At each end of its stroke an air cylinder's piston comes to rest on a soft ring. An air cushion has already taken most of the speed.

Heights are from the shoulder that the ring lies on:
- The cap's round nose, 44.6 mm across, rises 2.5 mm. At its foot is a neck, 43.5 mm across and 1.3 high, which can hold the ring.
- The barrel round it has a 50 mm bore.
- The piston's flat face reaches out to 48.2 mm across and must not touch the nose, even with 1,649 N behind it.
- The ring must stay put when the piston leaves, and go on without tools or glue.
- Dry air, 0 to 60 °C; 20,000 a year.

Metal must not meet metal, so the ring has to stand above the nose by more than it can be squeezed. At 3.5 mm high it stands 1 mm proud. The piston covers about 257 mm² of it, so 1,649 N makes 6.4 MPa. With polyurethane of about 30 MPa modulus that is 0.75 mm of squeeze, which leaves a small gap; I would confirm it on moulded parts.

Polyurethane also stretches over the nose. An inward lip, 1.2 mm high, then drops into the neck and holds the ring down. The outside is 49.4 mm, 0.3 mm clear of the barrel all round.

It is injection-moulded, parted at its widest edge, with 1° of draft on the walls.

The part in CadQuery (millimetres):

```python
"""Cushion gasket. The piston lands on it; its lip lies in the neck of the spigot's nose."""

import math
import cadquery as cq

LEAD_ANGLE = 20
NOSE_D = 44.6
NECK_D = 43.5
GASKET_D, GASKET_H, GASKET_LIP = 49.4, 3.5, 1.2
MOULD_DRAFT = 1


def slope(length, angle=LEAD_ANGLE):
    """What a cone of that half angle gains in diameter over a length."""
    return 2 * length * math.tan(math.radians(angle))


def half_section(*corners):
    """A sketch to revolve about z, from corners given as (diameter, z)."""
    return cq.Workplane("XZ").polyline([(d / 2, z) for d, z in corners]).close()


gasket = half_section(
    (NECK_D, 0),
    (GASKET_D - slope(GASKET_H, MOULD_DRAFT), 0),
    (GASKET_D, GASKET_H),
    (NOSE_D + slope(GASKET_H - GASKET_LIP, MOULD_DRAFT), GASKET_H),
    (NOSE_D, GASKET_LIP),
    (NECK_D, GASKET_LIP),
).revolve(360, (0, 0, 0), (0, 1, 0))

result = gasket
```
